- Job: lead an arm's cable harness up through its hollow turning joint and keep the joint's grease out of the harness.
- Datum: floor of the seat in the fixed base, on the turning axis.
- Seat: 90 mm H7, 8 mm deep, with a 70 mm hole below it. An O-ring, 76 x 2 mm, lies in a groove in its floor.
- Above the seat a fixed reducer part with a 72 mm bore is bolted down at 8 mm.
- A sleeve with a 73 mm bore turns round the pipe up to 129.5 mm.
- A shaft seal for 70 mm turns with the arm; its lip runs 133 to 136 mm up. A cable grommet begins at 144 mm.
- Inside: a 22 mm bundle, whose M23 plugs are drawn through one by one.
- Motion at the seal: 195 degrees/s, in grease.
- 1,200 a year.

The seal fixes the outside at 70 mm, which leaves 1.5 mm to the turning sleeve. I bore it to 62 mm: a 4 mm wall is stiff enough to turn and grind, and the plugs pass easily. The pipe is 141 mm long, so it ends 5 mm beyond the lip and 3 mm short of the grommet.

It stands on a foot 90.06 mm across, pressed into the 90 mm seat and down onto the O-ring. The foot is 7.9 mm thick in an 8 mm seat. The reducer above therefore bears on the base and not on the pipe, yet its smaller bore keeps the foot from coming out.

C45 hollow bar saves drilling out the core. It is turned, induction-hardened to at least 45 HRC over its top 12 mm, then ground on the foot for the press fit and where the lip runs. Left soft, C45 would wear to a groove under the lip. A 1 mm chamfer inside the top spares the cables.

Outside, that chamfer would be too small and too steep to lead the seal on. It would end at 68 mm, where a 70 mm seal wants about 66 mm and a slope of 30 degrees at most. The seal comes down over the pipe lip first, so its lip could fold back and let grease into the harness. The outer chamfer is therefore 2 mm deep and 3.5 mm long, with its edges rounded to 0.5 mm. Rounding included, it starts 1.4 mm beyond the lip.

The part in OpenSCAD (millimetres):

```openscad
// Cable pipe. z counts from the underside of the base: the seat's floor, the brief's datum, lies at z = 222.

$fn = 192;

PRESS = 0.03;
LEAD = 1;  // lead-in chamfer

J1_REDUCER_FACE = 73;
J1_FACE = 303;
CARRIER_Z = J1_FACE - J1_REDUCER_FACE;
PIPE_FOOT_D = 90;
PIPE_FOOT_H = 8;
PIPE_D = 70;
PIPE_BORE = 62;
PIPE_TOP = 363;

// leads the shaft seal on at just under 30 degrees, over rounded edges
SEAL_LEAD_W = 2;
SEAL_LEAD_H = 3.5;
SEAL_LEAD_R = 0.5;

start = CARRIER_Z - PIPE_FOOT_H;
shoulder = CARRIER_Z - 0.1;
foot_r = PIPE_FOOT_D / 2 + PRESS;
pipe_r = PIPE_D / 2;
bore_r = PIPE_BORE / 2;
lean = atan(SEAL_LEAD_W / SEAL_LEAD_H);

function arc(centre, r, from, to, steps = 12) =
    [for (i = [0:steps]) let (a = from + (to - from) * i / steps) centre + r * [cos(a), sin(a)]];

// (radius, z) up the outside
outer = concat(
    [
        [foot_r - LEAD, start],
        [foot_r, start + LEAD],
        [foot_r, shoulder - LEAD],
        [foot_r - LEAD, shoulder],
        [pipe_r, shoulder]
    ],
    arc([pipe_r - SEAL_LEAD_R, PIPE_TOP - SEAL_LEAD_H - SEAL_LEAD_R * tan(lean / 2)],
        SEAL_LEAD_R, 0, lean),
    arc([pipe_r - SEAL_LEAD_W - SEAL_LEAD_R * tan((90 - lean) / 2), PIPE_TOP - SEAL_LEAD_R],
        SEAL_LEAD_R, lean, 90)
);

// (radius, z) down the bore
inner = [
    [bore_r + LEAD, PIPE_TOP],
    [bore_r, PIPE_TOP - LEAD],
    [bore_r, start + LEAD],
    [bore_r + LEAD, start]
];

rotate_extrude()
    polygon(concat(outer, inner));
```
